A coil spring pushes down on the nose of a swinging steel arm and so presses a drive wheel to the floor. The spring needs a seat on that nose.

Heights are from the nose's top face with the arm level. The nose is 30 wide and 20 deep, with a vertical 22 mm hole right through. The spring is 38 outside, of 3.5 wire, and pushes with 186 N, rising to about 250 N. A fixed upright M10 rod runs through spring and nose. The arm swings 3.4 degrees each way about a pin 277 from the rod and 21 below the nose's top.

A rubber ring on the rod, 24 across, hangs with its underside at 29. It must land on your part after 17 mm of rise and can then press with up to 0.95 kN. Dusty indoor air; 600 a year.

All the surfaces are round and on one axis, so this is a turned part, in free-cutting steel 11SMnPb30 with zinc plating.

A pilot 10 long is pressed into the nose's 22 mm hole with 0.05 of interference; the spring holds it down as well. The shoulder is 42 across, enough for the 38 mm spring, and 4 thick. Above it a 30 mm spigot enters the spring's 31 mm inside and keeps it central.

The spigot is 8 high. With the shoulder that makes 12, and 29 - 17 = 12 is where the rubber ring has to land.

The bore is 18, though the rod is only 10. At full swing the top of the seat moves 2.4 sideways, which leaves 1.6 to the rod. The ring bears on the band between 18 and 24, which that movement narrows to 0.6 on one side at full rise.

The part in OpenSCAD (millimetres):

```openscad
// Spring seat.

$fn = 96;

BUSH_PRESS = 0.05;
SEAT_D = 42;
SEAT_T = 4;
SEAT_SPIGOT = [30, 8];
SEAT_PILOT = [22, 10];
SEAT_BORE = 18;  // the bore leaves the rod room to swing in

spigot = SEAT_SPIGOT[0];
high = SEAT_SPIGOT[1];
pilot = SEAT_PILOT[0] + BUSH_PRESS;
deep = SEAT_PILOT[1];
top = SEAT_T + high;

// A round piece, from the diameters and heights of its half section.
module turned(profile) {
    rotate_extrude()
        polygon([for (p = profile) [p[0] / 2, p[1]]]);
}

turned([
    [SEAT_BORE, -deep],
    [pilot - 1, -deep],
    [pilot, 0.5 - deep],
    [pilot, 0],
    [SEAT_D, 0],
    [SEAT_D, SEAT_T],
    [spigot, SEAT_T],
    [spigot, top - 0.5],
    [spigot - 1, top],
    [SEAT_BORE, top]
]);
```
